- Closes the front of a 100 mm air cylinder and carries the rod's bush. Zero is its cylinder-side face.
- Seat in the body: 106 mm H8, 6 mm deep. A steel ring is then screwed down on the body and keeps the cover in, bearing on it outside 89.2 mm diameter. The ring must seat on the body, not on the cover.
- Bush to be pressed in: 40.06 mm, 13 mm long, with a 45.8 × 2 mm flange on the cylinder side.
- O-ring 103 × 2 mm.
- In front, a cam comes back to 7 mm. It is hollow inside 74 mm diameter, to 16 mm.
- Loads: 7 bar, or 5.5 kN from the piston stopping against the bush.
- Yearly need: 300.

A turned disc with a hub does this job. In 7075-T6 it is light, and hard anodising protects it. The rim, seal groove and bush seat are cut in one chucking, so the rod runs true to the cylinder.

The rim is 105.9 mm across and 5.9 mm thick. That leaves 0.1 mm of play in the 6 mm seat, so the ring always lands on the body. The worst load is the piston's stop: 5.5 kN with a 19.6 mm lever from the ring to the hub, over a 157 mm circumference, gives about 118 MPa.

The O-ring groove runs round the rim at mid-thickness and leaves 1.5 mm for the 2 mm cord.

A 50 mm hub supports the bush over its full 13 mm and reaches into the cam's hollow, with 3 mm to spare. A 46 mm recess takes the bush's flange flush, where the air presses it home. A 1 mm fillet joins hub and rim.

The model, in FreeCAD:

```python
"""Cylinder cover."""

import FreeCAD as App
import Part
from FreeCAD import Vector

EDGE = 0.5  # broken edges and the mouths of holes
LEAD = 1  # radius of the fillet between hub and rim
COVER_D, COVER_SEAT, COVER_PLAY, COVER_HUB_D = 106, 6, 0.1, 50
COVER_T = COVER_SEAT - COVER_PLAY
BUSH_D = 40
BUSH_L = 13
BUSH_FLANGE_D = 46
BUSH_FLANGE_T = 2
COVER_RING, COVER_GROOVE_W = (103, 2), 2.7


def half_section(*points):
    """Half of a turned section through (radius, z) corners."""
    corners = [Vector(r, 0, z) for r, z in points]
    return Part.Face(Part.makePolygon(corners + corners[:1]))


r, hub, seat, flange = (COVER_D - COVER_PLAY) / 2, COVER_HUB_D / 2, BUSH_D / 2, BUSH_FLANGE_D / 2
near, far = (COVER_T - COVER_GROOVE_W) / 2, (COVER_T + COVER_GROOVE_W) / 2
cover = half_section(
    (flange, 0), (r - EDGE, 0), (r, EDGE), (r, near), (COVER_RING[0] / 2, near), (COVER_RING[0] / 2, far), (r, far),
    (r, COVER_T), (hub, COVER_T), (hub, BUSH_L - EDGE), (hub - EDGE, BUSH_L),
    (seat, BUSH_L), (seat, BUSH_FLANGE_T + EDGE), (seat + EDGE, BUSH_FLANGE_T), (flange, BUSH_FLANGE_T),
).revolve(Vector(0, 0, 0), Vector(0, 0, 1), 360)

hub_foot = [
    e for e in cover.Edges
    if isinstance(e.Curve, Part.Circle)
    and abs(e.Curve.Radius - hub) < 1e-4
    and abs(e.Curve.Center.z - COVER_T) < 1e-4
]
cover = cover.makeFillet(LEAD, hub_foot)

result = cover
Part.show(result)
```
